Gripper cables and air lines plug in on top of a robot's elbow. Design the plate that they plug into. Datum: the elbow axis, x toward the tool.

Supports below have M4 threads at (±35, ±46). A cable swivel, Ø60, rises through the plate on the axis; its Ø80 flange lies underneath, with M4 threads on a 72 mm circle at 45°. It pulls with up to 50 N as the arm swings.

A housing goes over the plate. Inside it there is room to x 162.5 and −73, and 76.5 mm to each side at x 0, narrowing forward. Its opening is about 5 mm smaller, with a 30 mm wide notch through the rim at the rear.

Fit D-subs with 9 and 15 poles (cut-outs 20.5 × 11.4 and 28.8 × 11.4 mm, screws 25 and 33.3 mm apart), two M12 and two M10 air fittings, an M12 lamp of Ø25 and an M12 push button. Dusty hall; 800 a year.

The panel is flat and rides on a fast arm, so it is laser cut from 3 mm 5052-H32 and painted. It follows the housing's shape and reaches about 4.5 mm under the rim, which hides its edge everywhere but at the notch. Alone it wouldn't keep dust out: the rim stands 1.2 mm above the plate, and at the notch the slit beside the edge lies open. So a soft closed-cell foam strip, 4 mm wide and 2 mm thick, is stuck on top along the edge, from one side of the notch round to the other, and the rim squeezes it to 1.2 mm. In the notch there is no rim to press on foam, so tape 50 mm wide goes over the slit once the housing is on, and laps up onto the rim at both sides. The tape is renewed whenever the housing has been off.

The swivel passes through a 61 mm hole, and four screws pull its flange up from below. Four more at (±35, ±46) tie the plate to its supports, 23 mm from the swivel's screws, so the cable's pull bends the sheet only a little. At worst the 50 N pull sideways at the middle of the cable's arch, some 330 mm up. That is 16.5 N m, or 162 N at each of the swivel's screws, which stand 51 mm apart. Over 23 mm it bends a strip 25 mm wide with 3.7 N m, which makes 99 N/mm²; 5052-H32 yields at about 160.

Everything that a user plugs in sits ahead of the swivel, in rows across the arm: air fittings at x 97, D-subs at x 126. Lamp and button stand between them and the swivel, at (54, 2) and (60, −42). Round holes for the threaded fittings are 0.3 mm over size, which also leaves room for paint.

Painted all over, the plate would have no sure earth, and 200 V motor leads run through the swivel. So its underside is masked before painting wherever the supports touch it, from x −46 to 46 and from 39 to 61 mm to each side, and bare metal lies on the earthed supports. Bare spots round the screw holes alone won't do, as the paint beside them would hold them off the supports.

The part in FreeCAD (millimetres):

```python
"""User panel."""

import math
import FreeCAD as App
import Part
from FreeCAD import Vector

CLEAR = {3: 3.4, 4: 4.5, 5: 5.5, 6: 6.6, 8: 9, 10: 11}
Z = Vector(0, 0, 1)


def circle_of(count, pcd, first=0, centre=(0, 0)):
    """Points of a bolt circle."""
    turns = [math.radians(first + 360 * k / count) for k in range(count)]
    return [(centre[0] + pcd / 2 * math.cos(t), centre[1] + pcd / 2 * math.sin(t)) for t in turns]


def both_sides(*points):
    return [(x, side * y) for x, y in points for side in (1, -1)]


def corners(x, y, centre=(0, 0)):
    return [(centre[0] + u, centre[1] + v) for u, v in both_sides((x, y), (-x, y))]


def slope(degrees):
    return math.tan(math.radians(degrees))


SUB_X, SUB_PITCH = {9: 22, 15: -19}, {9: 25, 15: 33.3}  # D-sub shells E and A, to IEC 60807-3
SUB_CUTOUT = {9: (20.5, 11.4), 15: (28.8, 11.4)}
AIR_X, AIR_THREAD = {6: 36, 4: 12}, {6: 12, 4: 10}
PLATE_T = 3
PLAN_NOSE, PLAN_NOSE_CREASE, PLAN_FRONT, PLAN_REAR, PLAN_TAIL_CREASE, PLAN_TAIL = 515, (506, 41), (440, 67), (0, 90), (-72, 62), -86
H_BAND = 91
H_TOWER = 282
COVER_WALL = 3
BAND_STEP = 3
HULL_DRAFT = 1.5
TOWER = [(215, 203, (198, 38), (184, 60), 85), (H_TOWER, 167, (164, 32), (152, 50), 81)]
TOWER_R = 12
TOWER_EDGE = 2
SWIVEL_D = 60
ARM_SWIVEL_BOLTS = circle_of(4, 72, 45)
PANEL_AIR_X, PANEL_SUB_X, LAMP_AT, BUTTON_AT, LAMP_THREAD, BUTTON_THREAD = 97, 126, (54, 2), (60, -42), 12, 12
STAY_TOP_BOLTS = corners(35, 46)  # the underside is masked from paint round them, from x -46 to 46 and from 39 to 61 to each side, for the earth


def line(a, b):
    return Part.LineSegment(Vector(*a), Vector(*b)).toShape()


def arc(a, b, c):
    return Part.Arc(Vector(*a), Vector(*b), Vector(*c)).toShape()


def tangent_arc(start, end, tangent):
    """An arc that leaves its start along the tangent."""
    a, b = Vector(*start), Vector(*end)
    chord = b - a
    along = chord / chord.Length
    middle = tangent / tangent.Length + along
    return Part.Arc(a, a + middle * (chord.Length / 2 / middle.dot(along)), b).toShape()


def face_of(edges):
    return Part.Face(Part.Wire(edges))


def inset(outline, by, radius):
    """The outline moved inward, with its corners rounded."""
    return outline.makeOffset2D(-by - radius).makeOffset2D(radius)


def air_points(y):
    """Tube size and place of the four air fittings in a row."""
    return [(tube, (side * x, y)) for tube, x in AIR_X.items() for side in (1, -1)]


def hole(d, at):
    return Part.makeCylinder(d / 2, PLATE_T + 2, Vector(at[0], at[1], -1))


def rounded_opening(length, width, r):
    box = Part.makeBox(length, width, PLATE_T + 2, Vector(-length / 2, -width / 2, -1))
    return box.makeFillet(r, [e for e in box.Edges if abs(e.CenterOfMass.z - PLATE_T / 2) < 0.01])


def slot(pitch, d):
    a, r = pitch / 2, d / 2
    outline = face_of([
        line((-a, -r, -1), (a, -r, -1)),
        arc((a, -r, -1), (a + r, 0, -1), (a, r, -1)),
        line((a, r, -1), (-a, r, -1)),
        arc((-a, r, -1), (-a - r, 0, -1), (-a, -r, -1)),
    ])
    return outline.extrude(Z * (PLATE_T + 2))


def user_cutouts(sub_y, air_y):
    """Openings for the two D-sub sockets, with ears for their jack posts, and for the four air fittings."""
    cutouts = []
    for pins, x in SUB_X.items():
        opening = rounded_opening(*SUB_CUTOUT[pins], 2).fuse(slot(SUB_PITCH[pins], CLEAR[3])).removeSplitter()
        cutouts.append(opening.translated(Vector(x, sub_y, 0)))
    for tube, at in air_points(air_y):
        cutouts.append(hole(AIR_THREAD[tube] + 0.3, at))
    return cutouts


def plan():
    """The outer arm's outline: a creased nose and tail on straight, tapering sides."""
    along = Vector(*PLAN_FRONT) - Vector(*PLAN_REAR)
    nose = arc((PLAN_NOSE_CREASE[0], -PLAN_NOSE_CREASE[1]), (PLAN_NOSE, 0), PLAN_NOSE_CREASE)
    tail = arc(PLAN_TAIL_CREASE, (PLAN_TAIL, 0), (PLAN_TAIL_CREASE[0], -PLAN_TAIL_CREASE[1]))
    side = [tangent_arc(PLAN_FRONT, PLAN_NOSE_CREASE, along), line(PLAN_REAR, PLAN_FRONT), tangent_arc(PLAN_REAR, PLAN_TAIL_CREASE, -along)]
    other_side = [e.mirror(Vector(0, 0, 0), Vector(0, 1, 0)) for e in reversed(side)]
    return face_of([nose] + side + [tail] + other_side)


def hull_in(h):
    return BAND_STEP + (h - H_BAND) * slope(HULL_DRAFT)


def tower_plan(front, nose, corner, side, by):
    tail = (PLAN_TAIL - 10, side + (side - corner[1]) * (10 - PLAN_TAIL) / corner[0])
    points = [nose, corner, tail, (tail[0], -tail[1]), (corner[0], -corner[1]), (nose[0], -nose[1])]
    sides = [line(a, b) for a, b in zip(points, points[1:])]
    outline = face_of([arc((nose[0], -nose[1]), (front, 0), nose)] + sides)
    return inset(outline, by, max(TOWER_R - by, 4))


def tower_top(by):
    """The flat top of the tower, moved inward."""
    return tower_plan(*TOWER[1][1:], by).common(inset(plan(), hull_in(H_TOWER) + by, 5))


def user_panel():
    # a foam strip, 4 x 2, lies on top along this edge, except in the rim's notch
    panel = tower_top(COVER_WALL + TOWER_EDGE + 0.5).extrude(Z * PLATE_T)
    # the rows of user sockets lie across the arm
    cutouts = [c.rotated(Vector(0, 0, 0), Z, -90) for c in user_cutouts(PANEL_SUB_X, PANEL_AIR_X)]
    for d, points in ((SWIVEL_D + 1, [(0, 0)]), (CLEAR[4], ARM_SWIVEL_BOLTS + STAY_TOP_BOLTS), (LAMP_THREAD + 0.3, [LAMP_AT]), (BUTTON_THREAD + 0.3, [BUTTON_AT])):
        cutouts += [hole(d, at) for at in points]
    return panel.cut(cutouts).removeSplitter()


result = user_panel()
Part.show(result)
```
